- 20,000 a year are needed of this part, the top half of a hotplate's thermometer stand. The user screws it onto the lower half by hand.
- Datum: the joint, 171.5 mm above the bench. The lower half is 10 mm across there, with a flat top and an M6 x 1 thread 12 mm deep on its axis.
- A cross clamp, 16 mm tall with a 10.2 mm bore, slides along both halves and over the joint. An M5 screw tip locks it at any height.
- The clamp's usual centre is 89.5 mm above the joint. Users also raise it about 50 mm from there.
- The whole product may stand 360 mm high, which leaves 188 mm above the joint. No piece in the carton may be longer than 260 mm.
- Worst load: 5 N downwards, 166 mm out from the rod's axis, with the clamp at any height.
- It stands beside boiling water and is wiped with 70% ethanol.

The joint decides this part, because the whole bending load passes through it. 5 N at 166 mm gives 830 N mm.

I turn an M6 stud, 10 mm long, on the end of a 10 mm ground bar. Behind the thread is a relief 2 mm long and 4.6 mm across, so the threading tool can run out and the shoulder closes flat on the lower half. That relief is the weakest section. If it took all the bending alone it would see 830 / 9.56 = 87 MPa, which 303 stainless bears well. The same steel threads cleanly and doesn't rust in steam.

The stud stops 2 mm short of the end of the thread it enters, so the shoulder seats first. A 0.7 mm chamfer on its tip helps the user start it.

Above the joint the rod is 152 mm long. With the clamp at its usual height, that leaves 54 mm to raise it with its full bore still on the rod. Chamfers of 0.3 mm at both ends of the bar let the clamp slide on and cross the joint.

CAD program (build123d, mm):

```python
"""Upper rod."""

from build123d import *

ROD_D = 10
UPPER_ROD = 152
CHAMFER = 0.3
ROD_STUD = 10
UP, DOWN = (Align.CENTER, Align.CENTER, Align.MIN), (Align.CENTER, Align.CENTER, Align.MAX)


def bar(d, length, foot=CHAMFER):
    with BuildPart(mode=Mode.PRIVATE) as rod:
        Cylinder(d / 2, length, align=UP)
        chamfer(rod.edges().sort_by(Axis.Z)[-1], CHAMFER)
        chamfer(rod.edges().sort_by(Axis.Z)[0], foot)
    return rod.part


with BuildPart() as rod:
    Cylinder(3, ROD_STUD, align=DOWN)
    chamfer(rod.edges().sort_by(Axis.Z)[0], 0.7)
    Box(ROD_D, ROD_D, 2, align=DOWN, mode=Mode.SUBTRACT)
    Cylinder(2.3, 2, align=DOWN)  # thread relief
    add(bar(ROD_D, UPPER_ROD))

result = rod.part
```
